A robot's wrist has two ears that straddle the forearm's tip. One shaft must carry the joint and tie the ears together.

Distances count from the joint's middle plane, both ways:
- a spacer ring to 28 mm, then a bearing of 50 mm bore to 48 mm;
- a flanged sleeve of 50 mm bore from there to 111 mm, with a recess 80 mm across beyond;
- the ears hold the sleeves from 65 mm outward;
- caps leave room to 122 mm.

The shaft clamps this whole stack with about 40 kN. At one end a plate 10 mm thick with a countersunk M12 screw does the clamping. The nearer bearing loads the shaft with up to 18 kN at 38 mm. It must slide in from one side after all else is in place. Yearly need: 200.

Everything on the shaft has a 50 mm bore, so it is one plain journal with a head. Bending is mild. With 18 kN at 38 mm and support from 65 mm, the moment is 486 N m, or 486,000/12,272 = 40 MPa, even without the sleeve's help. I still use tempered 42CrMo4, for a hard-wearing seat and a strong thread.

The journal is ground to 49.97 mm, so it pushes through bearings and sleeves by hand.

The head is 57 mm across and 8 mm thick. It presses on the sleeve over about 420 mm², 95 MPa at 40 kN, and stays 3 mm inside the cap's room.

The stack is 222 mm long and the journal 221. That missing millimetre lets the end plate pull on the sleeve and not on the shaft's end. The M12 thread is 30 mm deep. The shaft is turned on its centre line and only its journal is ground.

The part in build123d (millimetres):

```python
"""Wrist shaft."""

import math
from collections import namedtuple
from build123d import *

Holes = namedtuple("Holes", "what places d depth kind pitch", defaults=("plain", None))  # kind: plain, pointed, counterbore, reamed, tapped, or tapped through
LEAD_IN = 0.8
SLIDE = 0.03
PITCH = {3: 0.5, 4: 0.7, 5: 0.8, 6: 1, 8: 1.25, 10: 1.5, 12: 1.75, 16: 2, 20: 2.5}
DRILL_POINT = 0.6  # the slope of a cone of 118 degrees
PIVOT_BEARING = (50, 80, 20, 15.5)
SHIM = 1
CAP_SPIGOT = 4
CUP_DEEP = CAP_SPIGOT + SHIM
WRIST_FACE = 116


def turned(profile):
    """A solid of revolution about z, from (radius, z) corners."""
    with BuildPart() as part:
        with BuildSketch(Plane.XZ):
            Polygon(*profile, align=None)
        revolve(axis=Axis.Z)
    return part.part


def stepped(steps, low=LEAD_IN, high=LEAD_IN, way=1):
    """(radius, z) corners of (diameter, from, to) steps, with a lead-in at each end and on each step's edge; way is -1 for a bore."""
    corners = []
    for k, (d, a, b) in enumerate(steps):
        below = low if k == 0 else 0.5 * (way * (d - steps[k - 1][0]) > 2)
        above = high if k == len(steps) - 1 else 0.5 * (way * (d - steps[k + 1][0]) > 2)
        corners += [(d / 2 - way * below, a), (d / 2, a + below)] if below else [(d / 2, a)]
        corners += [(d / 2, b - above), (d / 2 - way * above, b)] if above else [(d / 2, b)]
    return corners


Round = namedtuple("Round", "outside inside holes", defaults=((), ()))  # a turned piece: corners of its outside and of its bore, both with z rising


def tap_drill(holes):
    """Core diameter and drilled depth of a threaded hole."""
    pitch = holes.pitch or PITCH[holes.d]
    return round(holes.d - pitch, 1), holes.depth + math.ceil(2 * pitch)


def drill(*patterns):
    """Cuts patterns of holes in the part that is being built."""
    for holes in patterns:
        r, deep = holes.d / 2, holes.depth
        if holes.kind == "tapped":
            core, drilled = tap_drill(holes)
            profile = [(r, 1), (r, -deep), (core / 2, -deep), (core / 2, -drilled)]
        elif holes.kind == "reamed":
            profile = [(r + 0.5, 1), (r + 0.5, 0), (r, -0.5), (r, -deep)]
        elif holes.kind == "pointed":
            profile = [(r, 1), (r, -deep), (1, -deep - DRILL_POINT * (r - 1))]
        else:
            profile = [(r, 1), (r, -deep)]
        tool = turned([(0, 1), *profile, (0, profile[-1][1])])
        with Locations(*holes.places):
            add(tool, mode=Mode.SUBTRACT)


def shaft_thread(top):
    return Holes("end screw", [Pos(0, 0, top)], 12, 30, "tapped")


WRIST_GRIP = WRIST_FACE - CUP_DEEP
WRIST_SHAFT = Round(stepped([(57, -WRIST_GRIP - 8, -WRIST_GRIP), (PIVOT_BEARING[0] - SLIDE, -WRIST_GRIP, WRIST_GRIP - 1)]), (), [shaft_thread(WRIST_GRIP - 1)])
shape = WRIST_SHAFT

inside = shape.inside or [(0, shape.outside[0][1]), (0, shape.outside[-1][1])]
with BuildPart() as part:
    with BuildSketch(Plane.XZ):
        Polygon(*shape.outside, *inside[::-1], align=None)
    revolve(axis=Axis.Z)
    drill(*shape.holes)

result = part.part
```
